Cards leave our feeder over a painted sheet-metal lip, and their edges need a smoother way up. Please design a facing for it, one per machine, 60 a year.

The lip slopes at 45 degrees towards the writing surface and is 231 mm wide. Measured up the slope from the bend line, it is flat from 1.3 to 8 mm. Its top edge lies 0.34 mm below the writing surface. The crest of the finished ramp should be 0.3 to 0.5 mm above that surface, so that a card never butts against the edge beyond. Feeder and deck are separate units, so the height has to be gauged at assembly. Cards are up to 152 mm wide, and one long edge always runs within 2 mm of the lip's rear end. Only a card's own stiffness presses on it.

A plain strip of PET does this: it is smooth and hard, and card edges don't dig into it. Laser cut from sheet, it needs no tool.

The thickness sets the crest. On a 45 degree slope, 1 mm stands 0.71 mm higher, so the crest is 0.71 - 0.34 = 0.37 mm above the writing surface, inside the band. The strip is glued, so it can be slid a little along the slope and gauged before the glue sets, which takes up the height difference between the two units.

It is 6.4 mm long up the slope, from 1.6 to 8. Starting at 1.6 keeps it off the bend's curve, where it would not lie flat. At 214 mm wide it reaches well past the far edge of the widest card. The corners are rounded 1 mm so that they don't lift or catch.

The model, in FreeCAD:

```python
"""Ramp strip. Smooth, so that a card's edge slides up it."""

import FreeCAD as App
import Part
from FreeCAD import Vector

PAD_T = 1
RAMP_L = 8
RAMP_W = 214


def span(x0, x1, y0, y1, h, r=0):
    box = Part.makeBox(x1 - x0, y1 - y0, h, Vector(x0, y0, 0))
    if r:
        upright = [e for e in box.Edges if e.BoundBox.ZLength > h / 2]
        return box.makeFillet(r, upright)
    return box


strip = span(1.6, RAMP_L, -RAMP_W / 2, RAMP_W / 2, PAD_T, 1)

result = strip
Part.show(result)
```
